A locker door is a shallow aluminium pan that twists when someone leans on it, and a thief can prise out its plastic pull and reach the latch. An inner piece has to cure both.

Datum: the inner fold line of the door's skin, at the bottom return's inside face. On one side of the fold the skin runs flat toward the free edge (x); on the other a facet turns in by 33°.

- Top and bottom returns: inside faces 299.7 mm apart, edges 16.1 mm behind the skin. The bends have a 2 mm inside radius.
- Pull: 37 x 82 mm, centred at x 181, z 221; reaches 14.1 mm behind the skin.
- A sensor must see bare skin at x 231, 12 mm across.
- The hinge plate starts 49 mm along the facet.
- Fixed latch parts pass 17.1 mm behind the skin.
- 100 N pulls down at the free edge, 369 mm from the hinge.
- 400 a year.

An open pan is weak in twist whatever its sheet; a closed box is not. So the lining is a second skin, 1.21 mm aluminium 5052, laser cut and bent, with a leg at each side that reaches the door's skin. Welded in, it closes a box about 257 mm wide and 16.4 mm deep. By 4A² / Σ(s/t) the torsion constant is about 190,000 mm⁴, against some 860 for the pan alone.

Its back lies level with the edges of the returns, 16.1 mm behind the skin. That leaves 0.8 mm behind the pull and 1 mm to the latch parts, and puts metal behind the whole pull opening.

One leg stands 46 mm along the facet, short of the hinge plate. The other stands at x 211, so the sensor still sees bare skin. A bend at the fold follows the door.

It is 299.1 mm high. The whole 299.7 mm between the returns would leave no play, and a pan that is bent a little tight would not take it. So it stops 0.3 mm short at each end, which the weld bridges. Small notches at the four toes clear the pan's bends.

The part in build123d (millimetres):

```python
"""Door lining. Welded into the pan, it makes a closed box that does not twist, and no finger reaches the latch if the pull is prised out.

Drawn in the robot's axes: the brief's datum lies at x 187.3, y -228.1, z 481.4. Here x runs toward the hinge, against the brief's x; y runs inward from the skin, z up.
"""

import math
from build123d import *

THIN, SHEET, PLATE, HEAVY = 1.21, 1.9, 3.04, 4.76  # sheet gauges
BEND_R = {THIN: 1.5, SHEET: 2, PLATE: 4, HEAVY: 6}  # inside radius on the brake
HALF, CREASE_X, FACET = 227, 187, 33
DOOR_OUT = 3
DOOR_LOW = 479.5
DOOR_H = 303.5
DOOR_RETURN = 18
LINING_X = -24
LINING_S = 46
LINING_PLAY = 0.3  # to each return; the weld bridges it


def sin(degrees):
    return math.sin(math.radians(degrees))


def cos(degrees):
    return math.cos(math.radians(degrees))


def tan(degrees):
    return math.tan(math.radians(degrees))


def on_facet(along, out=0.0):
    """Plan point of the front right facet: so far along from the crease, so far out from the carcass."""
    return (CREASE_X + along * cos(FACET) + out * sin(FACET), -HALF + along * sin(FACET) - out * cos(FACET))


def crease(out=0.0):
    return (CREASE_X + out * tan(FACET / 2), -HALF - out)


def folded(points, t):
    """Section of a bent sheet: one face runs through the points, and the metal lies on its left."""
    points = [Vector(p) for p in points]
    ways = [(b - a).normalized() for a, b in zip(points, points[1:])]
    lefts = [Vector(-w.Y, w.X) for w in (ways[0], *ways, ways[-1])]
    other = [p + (a + b) * t / (1 + a.dot(b)) for p, a, b in zip(points, lefts, lefts[1:])]
    outside = [a.cross(b).Z > 0 for a, b in zip(ways, ways[1:])]
    with BuildSketch() as section:
        with BuildLine():
            FilletPolyline(*points, radius=[BEND_R[t] + t * o for o in outside])
            FilletPolyline(*other, radius=[BEND_R[t] + t * (not o) for o in outside])
            Line(points[0], other[0])
            Line(points[-1], other[-1])
        make_face()
    return section.sketch


UPWARD = (0, 0, 1)

skin, back, low, top = DOOR_OUT - SHEET, DOOR_OUT - DOOR_RETURN, DOOR_LOW + SHEET + LINING_PLAY, DOOR_LOW + DOOR_H - SHEET - LINING_PLAY
line = [on_facet(LINING_S, skin), on_facet(LINING_S, back), crease(back), (LINING_X, -HALF - back), (LINING_X, -HALF - skin)]
with BuildPart() as lining:
    extrude(Pos(0, 0, low) * folded(line, THIN), top - low, dir=UPWARD)
    with Locations(*[Pos(*toe, z) * Rot(0, 0, turn) for toe, turn in ((line[0], FACET), (line[-1], 0)) for z in (low, top)]):
        Box(6, 6, 6, mode=Mode.SUBTRACT)  # clear of the pan's bends

result = lining.part
```
